- Holds two spindles in a wire tying gun, endwise: the hook that twists the wire, and the lead screw that closes it.
- Datum: hook axis, on the face of the block below; y toward the screw, z up.
- The hook is at y 0 with a 10 mm shank, the screw at y 26 with 6 mm. Both shanks leave downward.
- Their stacks of collar, thrust bearing and washer are 10.5 high with play, and 16 and 14 in diameter. A motor plate closes them from above.
- The screw pulls down with 310 N, and the tie pulls the hook down.
- The block below has M3 threads at x ±13, y −15 and 14, and two 4 mm guide rods at x ±5.8, y 13.5 that stand up out of it.
- A 4 mm proximity switch must see the hook's collar from the front, 5.8 up.
- A 4 mm wire tube passes with its axis at y −26. The housing leaves 47 of width and ends at y 42.5.
- 50 a year.

Both spindles need a pocket with a firm floor and a true position to each other, so one plate of 6061 is milled and both recesses are bored in it. It is 32 × 59 mm and 13 mm thick: 10.5 mm for the stacks and a 2.5 mm floor.

The floor takes the pull. Round the screw's recess it shears over π × 14 × 2.5 = 110 mm², so 310 N gives under 3 MPa. The holes for the shanks are 0.5 mm larger than these, since the plate only locates the spindles endwise and round their bearings.

Between the recesses 11 mm of metal remains, where the guide rods pass. Their 4 mm holes line the plate up with the block below, so the four 3.4 mm screw holes can be loose.

The switch's hole comes in from the front at collar height, turned 10° off the middle so that its lead passes beside the wire tube.

The part in build123d (millimetres):

```python
"""Twist plate. The collars of hook and lead screw turn in its recesses, whose floors take the tie's and the screw's pull.
The face of the block below, the brief's datum, lies at z = -234 here."""

from build123d import *

DOWN = (Align.CENTER, Align.CENTER, Align.MAX)
CLEAR = {2: 2.4, 2.5: 2.9, 3: 3.4, 4: 4.5, 5: 5.5, 6: 6.6, 8: 9, 10: 11}  # ISO 273 clearance holes
NOSE_BLOCK = (32, 78, 33)
NOSE_BLOCK_Z = -234
TWIST_PLATE_Y = (-20, 39)
TWIST_PLATE_T = 13
PLATE_HOLES = [(x, y) for x in (-13, 13) for y in (-15, 14)]
TWIST_PLATE_TOP = NOSE_BLOCK_Z + TWIST_PLATE_T
HOOK_BEARING = (8, 16, 5)
SCREW_BEARING = (6, 14, 5)
THRUST_WASHER = (10.2, 15.8, 1)
THRUST_FLOOR = NOSE_BLOCK_Z + 2.5
END_PLAY = 0.05
HOOK_COLLAR = (15, THRUST_FLOOR + THRUST_WASHER[2] + END_PLAY, TWIST_PLATE_TOP - HOOK_BEARING[2])  # diameter, underside, top
HOOK_D = 10
HOME_TURN = 10
HOME_SWITCH = (4, 15)
HOME_Z = sum(HOOK_COLLAR[1:]) / 2
GRIP_Y = 26
RODS = [(-5.8, 13.5), (5.8, 13.5)]
ROD_D = 4
LEAD_SCREW = 6


def drilled(d, depth):
    Cylinder(d / 2, depth, align=DOWN, mode=Mode.SUBTRACT)


def facing(at, way, x=None):
    return Location(Plane(at, x, way) if x else Plane(at, z_dir=way))


HOME_PLACE = Rot(0, 0, HOME_TURN) * facing((0, -HOOK_COLLAR[0] / 2, HOME_Z), (0, -1, 0))  # turned, so that the switch's lead passes the wire tube


def spindle_plate(z, thick):
    """The guide rods line it up with the nose block."""
    with BuildPart() as plate:
        with BuildSketch(Plane.XY.offset(z)):
            with Locations((0, sum(TWIST_PLATE_Y) / 2)):
                RectangleRounded(NOSE_BLOCK[0], TWIST_PLATE_Y[1] - TWIST_PLATE_Y[0], 3)
            for d, spots in ((CLEAR[3], PLATE_HOLES), (ROD_D, RODS)):
                with Locations(*spots):
                    Circle(d / 2, mode=Mode.SUBTRACT)
        extrude(amount=thick)
    return plate.part


blank = spindle_plate(NOSE_BLOCK_Z, TWIST_PLATE_T)
with BuildPart() as plate:
    add(blank)
    for y, shank, recess in ((0, HOOK_D, HOOK_BEARING[1]), (GRIP_Y, LEAD_SCREW, SCREW_BEARING[1])):
        with Locations((0, y, TWIST_PLATE_TOP)):
            drilled(shank + 0.5, TWIST_PLATE_T)
            drilled(recess, TWIST_PLATE_TOP - THRUST_FLOOR)
    with Locations(HOME_PLACE * Pos(0, 0, HOME_SWITCH[1])):
        drilled(HOME_SWITCH[0], HOME_SWITCH[1])

result = plate.part
```
